A guided vehicle reads a magnetic tape on the floor with a bar-shaped sensor at the front of its drive unit. The bracket joins that sensor to the unit's steel end plate. x is from the centreline, z from the floor.

- Sensor: 190 long, 40 high, 18 deep, 250 g. Two M4 screws come through it from the front at x ±80, z 47.
- End plate: flat and upright, with M4 threads at x ±40, z 100.
- A rubber grommet, 16 mm across, sits on the end plate at x 68, z 114 and must stay free.
- The sensor's height has to be adjustable by 3 mm up and down.
- Its back may stand 6 mm off the end plate at most.
- Nothing added here may disturb the tape's field.
- 300 a year.

The field decides the material: stainless 304 is non-magnetic, where mild steel would draw the tape's field aside. The load is only 2.5 N, so the thickness follows the threads. 4 mm gives the sensor's M4 screws a full diameter and stays within the 6 mm allowed.

It is a flat laser-cut plate. At the bottom it is 180 wide, 10 beyond the sensor's screws. At the top it narrows to 104. The sloping sides pass the grommet with 5 mm to spare, or 3 when the bracket is fully raised, where a full-width plate would overlap it.

The adjustment is in the two upper holes, which are upright slots with 6 mm of travel, 3 each way. The holes for the sensor are tapped, so it comes off from the front without upsetting the height. Tumbled and passivated.

The part in OpenSCAD (millimetres):

```openscad
/*
Tape sensor bracket. Stainless, so that it leaves the tape's field alone.

The origin lies midway between the sensor's screws, 47 above the floor, in the face on the end plate; y points up and z to the front.
*/

$fn = 96;
eps = 0.01;

T4 = 4;
CLEAR_4 = 4.5;  // ISO 273 clearance hole
TAPE_SENSOR = [190, 18, 40];
TAPE_Z = 27;
TAPE_SCREWS = 160;
TAPE_BRACKET_SCREWS = 80;
TAPE_BRACKET_Z = 100;

low = -10;
high = TAPE_BRACKET_Z - TAPE_Z - TAPE_SENSOR[2] / 2;

// An outline that is symmetric about x = 0, from its half.
function both_sides(half) = concat(
    half,
    [for (i = [len(half) - 1 : -1 : 0]) [-half[i][0], half[i][1]]]
);

module outline(points, radius) {
    offset(r = radius) offset(delta = -radius) polygon(points);
}

module slot(length, d) {
    hull()
        for (y = [-length / 2, length / 2])
            translate([0, y]) circle(d = d);
}

difference() {
    linear_extrude(T4)
        outline(both_sides([
            [TAPE_SCREWS / 2 + 10, low],
            [TAPE_SCREWS / 2 + 10, 14],
            [TAPE_BRACKET_SCREWS / 2 + 12, high + 14]
        ]), 3);

    translate([0, 0, -eps])
        linear_extrude(T4 + 2 * eps)
            for (side = [-1, 1]) {
                translate([side * TAPE_BRACKET_SCREWS / 2, high]) slot(6, CLEAR_4);
                translate([side * TAPE_SCREWS / 2, 0]) circle(d = 4);
            }
}
```
